A drone's plastic hood is held by one screw at the front and one at the back, and each screw needs something firm behind the hood's skirt. The post stands between two level plates 46 mm apart and is fixed through both by M3 x 8 screws on one upright axis, the lower plate being 3 mm thick and the upper 2 mm. From the foot of that axis, the skirt's inner face is 5.8 mm away at a height of 30 mm and leans 3 degrees, coming nearer toward the top; the hood's M3 x 10 screw enters there, square to the skirt, through 2 mm of skirt and a 0.8 mm washer. It carries only the hood's weight, rotor wash and the pull of hands, in a splash-proof bay, and 400 are needed a year.

With so little load, the threads and the skirt's slope decide the shape. I saw 10 x 15 mm flat bar of 6061-T6 to 46 mm, so the post also spaces the plates.

One side is milled to the 3 degree slope. The skirt then lies flat on it, and tightening the screw does not bend the plastic. The cut leaves 14.9 mm of depth at the foot and 12.5 mm at the top.

The hood's thread runs right through at 30 mm height, square to the slope, so the tap has a free way out; the screw uses 7.2 mm of it. Each end has an M3 thread 7 mm deep, which takes the 5 or 6 mm of screw that comes through the plates and stays well clear of the cross hole. The 10 mm width leaves 3.5 mm on each side of an M3.

The part in build123d (millimetres):

```python
"""Canopy post."""

import math
from build123d import *

def sin(degrees):
    return math.sin(math.radians(degrees))


def cos(degrees):
    return math.cos(math.radians(degrees))


def tan(degrees):
    return math.tan(math.radians(degrees))


ARM_Z = 496
PLATE_GAP = 46
LOWER_T = 3  # thickness of the lower plate
LOWER_Z = ARM_Z - PLATE_GAP / 2 - LOWER_T
POST_THREAD = 8
LUG_W, LUG_DEPTH, LUG_Z = 10, 15, 503  # posts that take the canopy's screws
LUGS = [(30, -161.5), (-30, 161.5)]
SHELL_T = 2
SHELL_DRAFT = 3
CREASE_Z = 528
SHELL_FLAT = 168
BASE = (Align.CENTER, Align.CENTER, Align.MIN)
Z = Vector(0, 0, 1)


def peg(at, along, d, length, mode=Mode.ADD):
    """A cylinder from a point along a direction, on the piece that is being built."""
    add(Solid.make_cylinder(d / 2, length, Plane(origin=at, z_dir=along)), mode=mode)


def drill(at, along, d, depth):
    peg(at, along, d, depth, Mode.SUBTRACT)


LUG_HOLE = Vector(0, SHELL_T - SHELL_FLAT - (CREASE_Z - LUG_Z) * tan(SHELL_DRAFT) - LUGS[0][1], LUG_Z - LOWER_Z - LOWER_T)  # on the inside of the skirt
LUG_WAY = Vector(0, cos(SHELL_DRAFT), -sin(SHELL_DRAFT))  # square to the skirt

with BuildPart() as part:
    Box(LUG_W, LUG_DEPTH, PLATE_GAP, align=BASE)
    split(bisect_by=Plane(LUG_HOLE, z_dir=LUG_WAY))
    drill((0, 0, 0), Z, 3, POST_THREAD - 1)
    drill((0, 0, PLATE_GAP), -Z, 3, POST_THREAD - 1)
    drill(LUG_HOLE, LUG_WAY, 3, LUG_DEPTH)

result = part.part
```
